A pneumatic cylinder's end cover needs a static seal for 8 bar of filtered, slightly oily air. The seal lies in a ring groove 0.75 mm deep, with an inner wall of 44.94 mm and an outer wall of 48.5 mm diameter. Two round pockets of 7.2 mm widen the groove at radius 25.8, at 100 and 140°, each round a 2.5 mm air drilling. Air from the 100° drilling must pass inward to the cylinder through a 3 mm gap in the inner wall. The 140° drilling must stay shut off from it. Cover and body are screwed together until their faces touch, so the seal may not hold them apart. We build 300 cylinders a year.

Rubber keeps its volume, so the groove must have room left when the faces close. NBR sheet 1 mm thick in a 0.75 mm groove is squeezed by 25%. A ring 1.1 mm wide then fills 82% of the 1.78 mm groove, and the metal faces can meet.

The ring's bore is 45.5 mm, which drops over the inner wall with a little clearance. Round each drilling there is an eye with a 3 mm hole and a 1.5 mm wide rim, which fits the 7.2 mm pocket. The 100° eye is cut open towards the centre over its full 3 mm, so air can pass; the other stays closed. Small 0.5 mm radii join eyes and ring. NBR stands oily air, and at 300 a year I laser cut it from sheet without a die.

The part in CadQuery (millimetres):

```python
"""Base gasket."""

import math
import cadquery as cq

BACK = 120
BLEND_R = 0.5  # where the eyes join the ring
OPEN_PORT, CLOSE_PORT = BACK - 20, BACK + 20  # angles of the two air drillings
AIR_R = 25.8
GASKET_BORE, GASKET_W, GASKET_T, GASKET_EYE_D, GASKET_EYE_W = 45.5, 1.1, 1, 3, 1.5  # a narrow ring with an eye round each air drilling
RING_R = GASKET_BORE / 2 + GASKET_W


def polar(radius, angle):
    return radius * math.cos(math.radians(angle)), radius * math.sin(math.radians(angle))


def ring_of(radius, angles, z=0):
    return [(*polar(radius, a), z) for a in angles]


def joins_ring(edge):
    c = edge.Center()
    return abs(c.y) > 1 and abs(math.hypot(c.x, c.y) - RING_R) < 0.01


eyes = ring_of(AIR_R, (OPEN_PORT, CLOSE_PORT))
outline = (
    cq.Workplane("XY")
    .circle(RING_R)
    .extrude(GASKET_T)
    .union(cq.Workplane("XY").pushPoints(eyes).circle(GASKET_EYE_D / 2 + GASKET_EYE_W).extrude(GASKET_T))
    .edges("|Z")
    .filter(joins_ring)
    .fillet(BLEND_R)
)

bore = cq.Workplane("XY").circle(GASKET_BORE / 2).extrude(GASKET_T)
closed_eye = cq.Workplane("XY").pushPoints(eyes[1:]).circle(GASKET_EYE_D / 2).extrude(GASKET_T)
open_eye = (  # this eye is open to the cylinder
    cq.Workplane("XY")
    .center(AIR_R / 2, 0)
    .slot2D(AIR_R + GASKET_EYE_D, GASKET_EYE_D)
    .extrude(GASKET_T)
    .rotate((0, 0, 0), (0, 0, 1), OPEN_PORT)
)
gasket = outline.cut(bore).cut(closed_eye).cut(open_eye)

result = gasket
```
